Wanted: the rotor blade of a beginner's quadcopter, for rotors that turn clockwise seen from above. Two blades make a rotor and two rotors turn this way, so 1.2 million a year, plus spares.

- Each blade swings freely on a vertical pin of 2 mm diameter, 6 mm from the rotor's axis. It must turn 104° each way, to fold and to give way to a knock.
- The pin stands between two flat plates 3.0 mm apart. The hub's middle post has a radius of 2.9 mm about the rotor's axis.
- The aircraft's body lies 57 mm from the rotor's axis at the nearest.
- Thrust per rotor: 0.29 N in hover at about 6,700 rpm, and 0.47 N at 8,400 rpm on a full battery.
- Blades hit furniture and fingers. They must not splinter, and should be cheap to replace.

Toughness decides the material. Polypropylene bends and recovers where a stiffer plastic would chip, and it is light, which keeps the pull on the pin low. The blade is moulded and gated at its root, away from the thin tip.

The tip lies 47.2 mm from the pin, or 53.2 mm from the rotor's axis, and clears the body by almost 4 mm. The chord is widest, 13 mm, near the root and falls to 7.6 mm, while the pitch goes from about 20° to 16°. The section is only about 1.0 mm thick in the middle and 0.7 mm at the edges.

The root is a 2.8 mm thick eye of 2.9 mm radius with a 2.2 mm bore, loose between the plates and clear of the post. It is an open hook, but its 1.2 mm gap is too narrow for the pin to leave. The hook carries an estimated 12 MPa in hover, to be tested, so the blade is a wearing part.

The part in build123d (millimetres):

```python
"""Blade A."""

import math
from build123d import *

PIN_D = 2
EYE_R = 2.9
EYE_THICK = 2.8
EYE_GAP = 1.2
TONGUE_X = 11
BLADE = [  # distance from the pivot, chord, pitch, thickness at the edges and in the middle, camber
    (4.2, 5.4, 0, 2.4, 2.7, 0), (8, 9.6, 14, 1.1, 1.6, 0.3), (12, 13, 20, 0.7, 1.1, 0.7),
    (24, 11.3, 21, 0.7, 1.0, 0.8), (36, 9.5, 19, 0.7, 0.9, 0.7), (47.5, 7.6, 16, 0.7, 0.85, 0.55),
]


def tan(degrees):
    return math.tan(math.radians(degrees))


def polar(r, degrees):
    return r * math.cos(math.radians(degrees)), r * math.sin(math.radians(degrees))


def oblong(x0, x1, y0, y1, r=0):
    return [(x1, y0, r), (x1, y1, r), (x0, y1, r), (x0, y0, r)]


def inset(points, by):
    """The anticlockwise outline moved inward; by is one distance, or one for the side that leaves each corner."""
    by = by if isinstance(by, list) else [by] * len(points)
    moved = []
    for k, p in enumerate(points):
        before, here, after = (Vector(q[0], q[1]) for q in (points[k - 1], p, points[(k + 1) % len(points)]))
        a, b = (here - before).normalized(), (after - here).normalized()
        turn = a.cross(b).Z
        corner = here + (b * by[k - 1] - a * by[k]) / turn
        r = max(p[2] - math.copysign(1, turn) * by[k], 0.15) if len(p) > 2 and p[2] else 0
        moved.append((corner.X, corner.Y, r))
    return moved


def outline(points, z=0):
    """A closed wire through corners (x, y) or (x, y, radius)."""
    corners = []
    for k, p in enumerate(points):
        before, here, after = (Vector(q[0], q[1], z) for q in (points[k - 1], p, points[(k + 1) % len(points)]))
        if len(p) < 3 or not p[2]:
            corners.append((here, None, here))
            continue
        a, b = (before - here).normalized(), (after - here).normalized()
        half = math.radians(a.get_angle(b)) / 2
        leg = p[2] / math.tan(half)
        corners.append((here + a * leg, here + (a + b).normalized() * (p[2] / math.sin(half) - p[2]), here + b * leg))
    edges = []
    for (start, middle, end), following in zip(corners, corners[1:] + corners[:1]):
        if middle is not None:
            edges.append(Edge.make_three_point_arc(start, middle, end))
        if (following[0] - end).length > 1e-6:
            edges.append(Edge.make_line(end, following[0]))
    return Wire(edges)


def prism(points, z0, z1, draft=0, at=None):
    """The outline drawn from z0 to z1, narrowing that way by its draft; it has its own size at z0, or at the height given."""
    if not draft:
        return Solid.extrude(Face(outline(points, z0)), (0, 0, z1 - z0))
    drafts = draft if isinstance(draft, list) else [draft] * len(points)
    way, at = math.copysign(1, z1 - z0), z0 if at is None else at
    return Solid.make_loft([outline(inset(points, [(z - at) * way * tan(d) for d in drafts]), z) for z in (z0, z1)], ruled=True)


def blade_line(row, lift=0):
    """Trailing edge, middle and leading edge of a section: its upper face (+1), its camber line or its lower face (-1)."""
    x, chord, pitch, edge, middle, camber = row
    y, z = polar(chord / 2, pitch)
    return [(x, -y, -z + lift * edge / 2), (x, 0, camber + lift * middle / 2), (x, y, z + lift * edge / 2)]


def blade_section(row):
    upper, lower = blade_line(row, 1), blade_line(row, -1)[::-1]
    return Wire([Edge.make_three_point_arc(*upper), Edge.make_line(upper[2], lower[0]), Edge.make_three_point_arc(*lower), Edge.make_line(lower[2], upper[0])])


hand = -1

with BuildPart() as blade:
    # The hooked eye
    with BuildSketch():
        Circle(EYE_R)
        add(Face(outline(oblong(0, BLADE[0][0], -EYE_R, EYE_R))))
        Circle(PIN_D / 2 + 0.1, mode=Mode.SUBTRACT)
        with Locations((0, -EYE_R)):
            Rectangle(EYE_GAP, 2 * EYE_R, mode=Mode.SUBTRACT)
    extrude(amount=EYE_THICK / 2, both=True)
    add(Solid.make_loft([blade_section(row) for row in BLADE[:3]]))
    add(Solid.make_loft([blade_section(row) for row in BLADE[2:]]))
    # The root runs out in a tongue on the blade's back.
    add(prism([(EYE_R, -EYE_R + 0.4), (TONGUE_X, 0, 0.8), (EYE_R, EYE_R - 0.4)], 0.15, EYE_THICK / 2))
    tip, half = BLADE[-1][0], BLADE[-1][1] / 2
    add(prism([(-5, -12), (tip - 12, -12), (tip - 12, -half - 2.5), (tip - 0.3, -half - 0.2, 2), (tip - 0.3, half + 0.2, 3), (tip - 12, half + 2.5), (tip - 12, 12), (-5, 12)], -6, 6), mode=Mode.INTERSECT)
    if hand < 0:
        mirror(about=Plane.XZ, mode=Mode.REPLACE)

result = blade.part
```
